We need the splicer's bottom shell, 1,500 a year. It holds a lithium pack, its latch and a power board, and mustn't feed a fire. It's used outdoors, -10 to 50 °C, set down hard, and jerked on its strap to four times its weight. In mm, x right from mid-width, y forward, z from the ground:

- Room: x=±64.5, y=-72..65, corners R5, z=3.5..39; a 1.5 wall stands on top.
- Roof plate: underside z=34.4, M3 nuts at (±52,10.5), (±48.8,55); 10-wide upright tabs, outer faces x=±63 at y=-59, 51.5 and y=-70.5 at x=±43.5.
- Pack, 0.33 kg, enters from the left: x=-64.4..56.5, y=-66..4.8, z=13..34, left face to 36.7.
- Contact block: x=57..62.2, y=-30.6±9.9, shoulders ±11.9 from x=58.3.
- Eject spring: Ø6, 5.5 N, y=-52, z=30.5, seat x=62.2.
- Latch slider: x=-62..-58, y=10.8..40, moves 4 rearward; spring Ø3.8, x=-60, z=8, seat y=6.8. Button: y=9..35, z=13.1..36.7.
- Power board: underside z=11, holes (±38,13), (±38,55).
- Battery leads: x=60, z=28.

One shell has to guide a sliding pack, a latch and a contact block, so it is moulded with all the guides in it. PC-ABS is tough, and its V0 grade puts itself out. Walls and floor are 2 mm with 0.5° draft; a slide forms the battery's mouth.

Three ribs carry the pack at z = 12.9, where a solid floor would be 9.4 mm thick. A partition and three rear ribs guide its sides, 0.3 to 0.4 mm clear at mid height. The partition also seats the latch spring and stops the slider. Two lips hold the contact block's shoulders, and stop the pack before it strikes the block.

Four hollow towers with 1.5 mm walls reach the roof plate. Their screws clamp only a 2 mm top, so short ones will do, and no thick plastic sinks. Notches 10.6 mm wide in the rim locate the shell on the plate's tabs.

CAD program (CadQuery, mm):

```python
"""Base."""

import cadquery as cq

SIDES = (1, -1)  # right, left
DRAFT = 1.0
WALL, ROOT_R = 2.0, 0.5  # of the mouldings, and the blend where walls, ribs and bosses meet a floor
CLEARANCE = {1.6: 1.8, 2: 2.2, 3: 3.4}
PILOT = {2.2: 1.8, 2.9: 2.4}
HALF_WIDTH, REAR_Y, BUMPER = 71.5, -79.0, 7.0
BODY_X, BODY_REAR, BODY_FRONT, BODY_R = HALF_WIDTH - BUMPER, REAR_Y + BUMPER, 65.0, 5.0
SHELL_T = 1.5
SHELL_Z0 = 39.0
INNER_X, INNER_REAR = BODY_X - SHELL_T, BODY_REAR + SHELL_T  # inside the 1.5 wall that stands on top
HOLLOW_X, HOLLOW_REAR, HOLLOW_FRONT = BODY_X - WALL, BODY_REAR + WALL, BODY_FRONT - WALL  # inside this shell's walls, at the rim
BASE_Z = 3.5
LOWER_SCREW_Z = 43.5
SIDE_SCREW_Y = (-59.0, 51.5)
LOWER_REAR = [(s * 43.5, LOWER_SCREW_Z) for s in SIDES]
CHASSIS_Z = 34.4
TAB_W = 10.0
BASE_SCREWS, TOWER_W, TOWER_WALL = [(s * x, y) for s in SIDES for x, y in ((52.0, 10.5), (48.8, 55.0))], 10.0, 1.5
PACK_X1 = 56.5
PACK_Y0 = -66.0
PACK_Y1 = 4.8
PACK_Z0 = 13.0
PACK_FACE_TOP = 36.7
PACK_Y = (PACK_Y0 + PACK_Y1) / 2
LATCH_Y1 = 35.0
LATCH_X0 = -62.0
LATCH_X1 = -58.0
BAY_MOUTH = (PACK_Y0 - 0.2, LATCH_Y1, PACK_Z0 - 0.1, PACK_FACE_TOP + 0.3)
BAY_RUNNERS, BAY_RIBS = [PACK_Y + 24 * k for k in (-1, 0, 1)], (-40, 0, 40)  # guide the pack
SLIDER_RIB_Z = 26.5
MOUTH_X = LATCH_X0 + 1
EJECT_SPRING, EJECT_SEAT_X = (-52.0, 30.5), HOLLOW_X - 0.3
PARTITION_Y = PACK_Y1 + 2
SLIDER_END = 40.0
CONTACTS_HALF, CONTACTS_SHOULDER_X, PACK_LEADS_X, PACK_LEADS_Z = 9.9, 58.3, 60.0, 28.0
POWER_Z = 11.0
POWER_SCREWS = [(s * 38.0, y) for s in SIDES for y in (13.0, 55.0)]
EJECT_COIL = (6.0, 0.5, 4, 12.5)


def block(x0, x1, y0, y1, z0, z1, draft=0, radius=0):
    """A box narrowing by draft from z0 to z1, with its upright edges rounded."""
    plan = cq.Sketch().rect(x1 - x0, y1 - y0)
    if radius:
        plan = plan.vertices().fillet(radius)
    return cq.Workplane("XY", origin=((x0 + x1) / 2, (y0 + y1) / 2, z0)).placeSketch(plan).extrude(z1 - z0, taper=draft)


def screw_towers(z0, z1, wall=0.0):
    """The base's screw towers, so far inside their faces; the front two run on into its wall."""
    half = TOWER_W / 2
    return [
        block(x - half + wall, x + half - wall, y - half + wall, (HOLLOW_FRONT + TOWER_WALL if k % 2 else y + half) - wall, z0, z1, 0.5, 0.6)
        for k, (x, y) in enumerate(BASE_SCREWS)
    ]


floor, half = BASE_Z + WALL, TAB_W / 2 + 0.3
body = block(-BODY_X, BODY_X, BODY_REAR, BODY_FRONT, SHELL_Z0, BASE_Z, 0.5, BODY_R)
body = body.cut(block(-HOLLOW_X, HOLLOW_X, HOLLOW_REAR, HOLLOW_FRONT, SHELL_Z0, floor, 0.5, BODY_R - WALL))

# locate it on the chassis plate's tabs
for y in SIDE_SCREW_Y:
    body = body.cut(block(-INNER_X - 0.1, INNER_X + 0.1, y - half, y + half, SHELL_Z0, CHASSIS_Z, 0.5, 0.2))
for x, _ in LOWER_REAR:
    body = body.cut(block(x - half, x + half, INNER_REAR - 0.1, HOLLOW_REAR + 1, SHELL_Z0, CHASSIS_Z, 0.5, 0.2))

# Battery bay, screw towers and latch channel
for y in BAY_RUNNERS:
    body = body.union(block(-INNER_X, INNER_X, y - 0.7, y + 0.7, floor, PACK_Z0 - 0.1, 0.5))
body = body.union(block(-HOLLOW_X - 1, HOLLOW_X + 1, PACK_Y1 + 0.2, PARTITION_Y, floor, CHASSIS_Z - 0.4, 0.5))
for x in BAY_RIBS:
    body = body.union(block(x - 0.9, x + 0.9, HOLLOW_REAR - 0.8, PACK_Y0 - 0.15, floor, CHASSIS_Z, 0.5))
for s in SIDES:
    lip, rib = PACK_Y + s * CONTACTS_HALF, PACK_Y + s * (CONTACTS_HALF + 4)
    body = body.union(block(PACK_X1 - 0.1, INNER_X, *sorted((rib - s * 1.8, rib)), floor, PACK_LEADS_Z - 6, 0.5))
    body = body.union(block(PACK_X1 - 0.1, CONTACTS_SHOULDER_X - 0.1, *sorted((lip, rib)), floor, CHASSIS_Z, 0.5))
for tower in screw_towers(floor, CHASSIS_Z):
    body = body.union(tower)
body = body.union(
    cq.Workplane("XY", origin=(0, 0, floor)).pushPoints(POWER_SCREWS).circle(5 / 2).extrude(POWER_Z - floor, taper=DRAFT)
)
body = body.union(block(LATCH_X1 + 0.15, LATCH_X1 + 1.85, PARTITION_Y - 1, SLIDER_END + 1, floor, SLIDER_RIB_Z, 0.5))
for s in SIDES:
    y0, y1 = sorted((EJECT_SPRING[0] + s * 2, EJECT_SPRING[0] + s * 4.1))
    body = body.union(block(EJECT_SEAT_X - 4, INNER_X, y0, y1, floor, EJECT_SPRING[1] + 2, 0.5))

# every edge of the floor
body = body.edges(
    cq.selectors.BoxSelector(
        (-HALF_WIDTH, REAR_Y, floor - 0.1), (HALF_WIDTH, BODY_FRONT + 1, floor + 0.1), boundingbox=True
    )
).fillet(ROOT_R)

body = body.cut(block(LATCH_X0 - 0.15, LATCH_X1 + 0.1, PARTITION_Y, SLIDER_END + 1, floor, floor + 1))
for hollow in screw_towers(BASE_Z, CHASSIS_Z - WALL, TOWER_WALL):
    body = body.cut(hollow)
body = body.cut(
    cq.Workplane("XY", origin=(0, 0, BASE_Z)).pushPoints(BASE_SCREWS).circle(CLEARANCE[3] / 2).extrude(CHASSIS_Z - BASE_Z)
)
body = body.cut(
    cq.Workplane("XY", origin=(0, 0, floor - 0.3))
    .pushPoints(POWER_SCREWS)
    .circle(PILOT[2.2] / 2)
    .extrude(POWER_Z - floor + 0.3)
)

# grips the battery leads
leads = cq.Sketch().polygon([(1.1, -1.3), (1.2, 7), (-1.2, 7), (-1.1, -1.3), (1.1, -1.3)]).vertices("<Y").fillet(1)
body = body.cut(
    cq.Workplane("XZ", origin=(PACK_LEADS_X, PARTITION_Y, PACK_LEADS_Z)).placeSketch(leads).extrude(PARTITION_Y - PACK_Y1)
)

# cradle of the eject spring
cradle = cq.Sketch().rect(EJECT_COIL[0] + 0.1, 2 * EJECT_COIL[0]).vertices().fillet(EJECT_COIL[0] / 2)
body = body.cut(
    cq.Workplane("YZ", origin=(PACK_X1, EJECT_SPRING[0], EJECT_SPRING[1] + EJECT_COIL[0] / 2))
    .placeSketch(cradle)
    .extrude(EJECT_SEAT_X - PACK_X1)
)

body = body.cut(block(-BODY_X - 0.5, MOUTH_X, *BAY_MOUTH))

result = body
```
